A robot's upper arm has two windows in its outer face, through which a cable harness in a 30 mm sleeve enters and leaves at a slant. The windows are 32 mm wide and lie on one line, from 130 to about 218 mm either side of the arm's middle. This part shuts their inner ends, guides the harness at the outer ends and gives cable ties a hold there.

The face has M4 threads at 0 and ±160 mm along the line, one row 23 mm in front of it and one 25 mm behind. Three clips for an 18 mm hose share the rear row. The face reaches at least 29 mm to the front and 35 mm to the rear. It is flat to 173 mm from the middle, then falls away, and lies about 15 mm lower at the windows' outer ends. There is weld spatter and only cable weight; 400 a year.

Spatter rules out thin plastic, so the cover is 2 mm S235, cut by laser, bent and powder coated. One sheet spans both windows, so the same six screws hold the cover and the three hose clips.

The body is 338 mm long and ends 169 mm from the middle. It covers the inner 39 mm of each window and leaves the rest open for the harness. Its front edge draws in to 29 mm from the line over the middle, where the face is narrowest, and its rear edge stays at 32.

At each end a tab 42 mm wide is bent 30° away from the arm. The harness comes out under it at its own slant, past a bend where the body would have a cut edge. The tab's own end still lies across the harness, 10 mm beyond the tie holes, and the laser would leave it square there. So the sheet's outline is rounded to 1 mm on the harness's side, all round while the blank is flat, before bending and coating. Two 4 mm holes in each tab, 32 mm apart, take a tie round the harness. The inside bend radius is 2 mm, one thickness.

The part in OpenSCAD (millimetres):

```openscad
// Harness cover.
//
// It lies on the arm's face at z = 0, with z away from the arm, x to the arm's front and y along it.
// The windows' line is x = -20, and the arm's middle is y = 310.

$fn = 96;
eps = 0.01;

CLEAR_M4 = 4.5;
ARM_MIDDLE = -20;  // x of the windows' line
COVER_ROWS = [150, 310, 470];
HARNESS_SCREWS = grid([ARM_MIDDLE + 23], COVER_ROWS);
CLAMP_SCREWS = grid([ARM_MIDDLE - 25], COVER_ROWS);

TAB = 21;  // half the width of a tab
COVER_ENDS = [141, 479];
TIE_HOLES = grid([ARM_MIDDLE - 16, ARM_MIDDLE + 16], [110, 516]);

thick = 2;
// corners (u, v, radius), counterclockwise
points = [
    [-52, COVER_ENDS[0], 3], [ARM_MIDDLE - TAB, COVER_ENDS[0], 1],
    [ARM_MIDDLE - TAB, 100, 3], [ARM_MIDDLE + TAB, 100, 3],
    [ARM_MIDDLE + TAB, COVER_ENDS[0], 1], [12, COVER_ENDS[0], 3],
    [9, 190, 100], [9, 430, 100],
    [12, COVER_ENDS[1], 3], [ARM_MIDDLE + TAB, COVER_ENDS[1], 1],
    [ARM_MIDDLE + TAB, 526, 3], [ARM_MIDDLE - TAB, 526, 3],
    [ARM_MIDDLE - TAB, COVER_ENDS[1], 1], [-52, COVER_ENDS[1], 3]
];

// each bend is (a point on its line, direction to its flange), with an inside radius of one thickness
bends = [
    [[ARM_MIDDLE, COVER_ENDS[0] - 4, 0], -90],
    [[ARM_MIDDLE, COVER_ENDS[1] + 4, 0], 90]
];
angle = 30;
allowance = angle * PI / 180 * 1.38 * thick;
hinge = 2 * thick;  // height of the bend's axis

// The sheet's edge as (inset, z), with a round on the harness's side
round_r = 1;
round_steps = 8;
corner_steps = 12;
rim = [
    for (i = [0 : round_steps])
        let (a = 90 * i / round_steps)
        [round_r * (1 - sin(a)), round_r * (1 - cos(a))],
    [0, thick]
];

function grid(us, vs) = [for (u = us, v = vs) [u, v]];
function unit(v) = v / norm(v);
function flat(p) = [p[0], p[1]];

// The outline within corners (u, v, radius), moved inwards by inset
function outline(points, inset) = [
    for (i = [0 : len(points) - 1])
        let (
            n = len(points),
            here = flat(points[i]),
            r = points[i][2],
            a = unit(here - flat(points[(i + n - 1) % n])),
            b = unit(flat(points[(i + 1) % n]) - here),
            turn = atan2(cross(a, b), a * b),  // + where it is convex
            centre = here + unit(b - a) * r / cos(turn / 2),
            start = atan2(a[1], a[0]) - 90
        )
        for (k = [0 : corner_steps])
            let (t = start + turn * k / corner_steps)
            centre + (sign(turn) * r - inset) * [cos(t), sin(t)]
];

module sheet() {
    rings = [for (e = rim) outline(points, e[0])];
    n = len(rings[0]);
    top = len(rim) - 1;
    polyhedron(
        points = [for (k = [0 : top], p = rings[k]) [p[0], p[1], rim[k][1]]],
        faces = [
            [for (i = [0 : n - 1]) i],
            [for (i = [n - 1 : -1 : 0]) top * n + i],
            for (k = [0 : top - 1], i = [0 : n - 1])
                [k * n + i, (k + 1) * n + i, (k + 1) * n + (i + 1) % n],
            for (k = [0 : top - 1], i = [0 : n - 1])
                [k * n + i, (k + 1) * n + (i + 1) % n, k * n + (i + 1) % n]
        ],
        convexity = 6
    );
}

module holes(d, at) {
    for (p = at)
        translate([p[0], p[1], -1])
            cylinder(d = d, h = thick + 2);
}

module blank() {
    difference() {
        sheet();
        holes(CLEAR_M4, concat(HARNESS_SCREWS, CLAMP_SCREWS));
        holes(4, TIE_HOLES);
    }
}

// Places a part at the start of a bend, with x towards the flange
module on_line(bend) {
    translate(bend[0])
        rotate(bend[1])
            translate([-allowance / 2, 0, 0])
                children();
}

// Brings the sheet into the frame of a bend
module from_line(bend) {
    translate([allowance / 2, 0, 0])
        rotate(-bend[1])
            translate(-bend[0])
                children();
}

module beyond(x) {
    translate([x, -250, -9])
        cube([500, 500, 18]);
}

module bent_strip() {
    last = len(rim) - 1;
    translate([0, 0, hinge])
        rotate([90, 90, 0])
            rotate_extrude(angle = angle)
                polygon([
                    for (e = rim) [hinge - e[1], TAB - e[0]],
                    for (i = [last : -1 : 0]) [hinge - rim[i][1], rim[i][0] - TAB]
                ]);
}

module flange(bend) {
    translate([0, 0, hinge])
        rotate([0, -angle, 0])
            translate([-allowance, 0, -hinge])
                intersection() {
                    from_line(bend) blank();
                    beyond(allowance - eps);
                }
}

union() {
    difference() {
        blank();
        for (bend = bends)
            on_line(bend) beyond(eps);
    }
    for (bend = bends)
        on_line(bend) {
            bent_strip();
            flange(bend);
        }
}
```
